This is the foot of a hand-operated badge press, and it closes the force loop under the dies. Measure from the front post's axis, with x to the rear. Two steel posts stand at x = 0 and 103 mm. Each has an 11 mm shoulder that rests on the base's top face, and below it a 12 mm long end, 9 mm across at the shoulder. That end tapers to 8.8 mm and is knurled over its last 4 mm. An M6 screw with a 14.5 mm collar, 4.6 mm high in all, tightens on each post from below and must not touch the bench.

A turning table lies flat on top and brings 2.5 kN down at x = 57, which the posts pull back up. The user's hand presses down with 200 N as far forward as x = -89, and the press must not tip. Shelf space is 250 × 90 mm. Dry rooms; 30,000 a year.

With the hand's share, the rear post pulls up (2500 × 57 + 200 × 89)/103 ≈ 1.56 kN, which bends the base with 1.56 kN × 46 mm ≈ 72 N·m. I mould it in ABS, 17 mm high: 12 mm for the post ends and 5 mm for wells that hide the screws. Top and outer wall are 4.2 mm.

Under the die run nine lengthwise ribs, 3.8 mm thick at 6.7 mm pitch; seven go on to the rear post. The nose carries little, so a diagonal lattice of 2.2 mm ribs is enough there. All ribs are drafted and open downward, so the mould needs no slides.

The post seats are 0.03 mm under the posts' size and follow their taper, so they grip only as the posts go home. Each collar bears on about 104 mm² of plastic, or 15 MPa at the rear post. The base is 225 × 72 mm with round ends, and its nose reaches x = -104, beyond the hand.

The part in CadQuery (millimetres):

```python
"""Base."""

import cadquery as cq
from math import radians, tan

DRAFT = 0.6
THICK_WALL = 4.2
RIB = 2.2
EDGE_R = 2
SCREW_WELL_D, SCREW_WELL = 15, 5
PIN_FIT = 0.03
KNURL_L = 4
DIE_X = 57
REAR_X = 103  # clear of the swinging dies
POSTS = [(0, 0), (REAR_X, 0)]
TENON_D = 9  # the posts are pressed in, and their tenons reach right through base and head: the screws tighten on steel
BASE_L, BASE_W, BASE_H, BASE_NOSE = 225, 72, 17, -104
POST_BOSS = 18
BASE_RIBS, BASE_RIB, BASE_RIB_PITCH, BASE_LATTICE, BASE_BULKHEAD = 9, 3.8, 6.7, 32.5, -28
SPRING_CIRCLE = 27.5
GRIP_WALL = 3


def lean(height):
    return height * tan(radians(DRAFT))


def pockets(cells, depth):
    """Drafted pockets between ribs; a cell too small for the mould's steel stays full."""
    faces = [f for f in cells if f.Area() > 8]
    return cq.Workplane("XY").newObject(faces).extrude(depth, taper=DRAFT)


middle = (BASE_NOSE + BASE_L / 2, 0)
lattice = (
    cq.Sketch()
    .push([(BASE_BULKHEAD - i * BASE_LATTICE, 0) for i in range(3)])
    .rect(2 * BASE_W, RIB, angle=45)
    .rect(2 * BASE_W, RIB, angle=-45)
    .push([((BASE_BULKHEAD + BASE_L) / 2, 0)])
    .rect(BASE_L - BASE_BULKHEAD, 2 * BASE_W, mode="s")
    .reset()
    .clean()
)

# a lattice under the nose, close ribs where the crimp bends it
cells = (
    cq.Sketch()
    .push([middle])
    .slot(BASE_L - BASE_W, BASE_W - 2 * THICK_WALL)
    .reset()
    .face(lattice, mode="s")
)
for count, end in ((BASE_RIBS, DIE_X + SPRING_CIRCLE), (BASE_RIBS - 2, REAR_X)):
    rows = [(i - (count - 1) / 2) * BASE_RIB_PITCH for i in range(count)]
    cells = cells.push([((BASE_BULKHEAD + end) / 2, y) for y in rows]).rect(
        end - BASE_BULKHEAD, BASE_RIB, mode="s"
    )
cells = (
    cells.push([(BASE_BULKHEAD, 0), (DIE_X - SPRING_CIRCLE, 0), (DIE_X + SPRING_CIRCLE, 0)])
    .rect(RIB, BASE_W, mode="s")
    .push(POSTS)
    .rect(GRIP_WALL, BASE_W, mode="s")
    .circle(POST_BOSS / 2, mode="s")
    .reset()
    .clean()
)

# screw well below, moulded seat above: drafted from the top, and parallel next to the well, where the knurl grips
knurl_from = SCREW_WELL + KNURL_L
seat_r = (TENON_D - PIN_FIT) / 2
knurl_r = seat_r - lean(BASE_H - knurl_from)
post_hole = (
    cq.Workplane("XZ")
    .polyline(
        [
            (0, 0),
            (SCREW_WELL_D / 2, 0),
            (SCREW_WELL_D / 2 - lean(SCREW_WELL), SCREW_WELL),
            (knurl_r, SCREW_WELL),
            (knurl_r, knurl_from),
            (seat_r, BASE_H),
            (0, BASE_H),
        ]
    )
    .close()
    .revolve(360, (0, 0, 0), (0, 1, 0))
)

base = (
    cq.Workplane("XY", origin=(middle[0], middle[1], 0))
    .slot2D(BASE_L, BASE_W)
    .extrude(BASE_H, taper=DRAFT)
    .faces(">Z")
    .edges()
    .fillet(EDGE_R)
    .cut(pockets(cells, BASE_H - THICK_WALL))
)
for x, y in POSTS:
    base = base.cut(post_hole.translate((x, y, 0)))

result = base
```
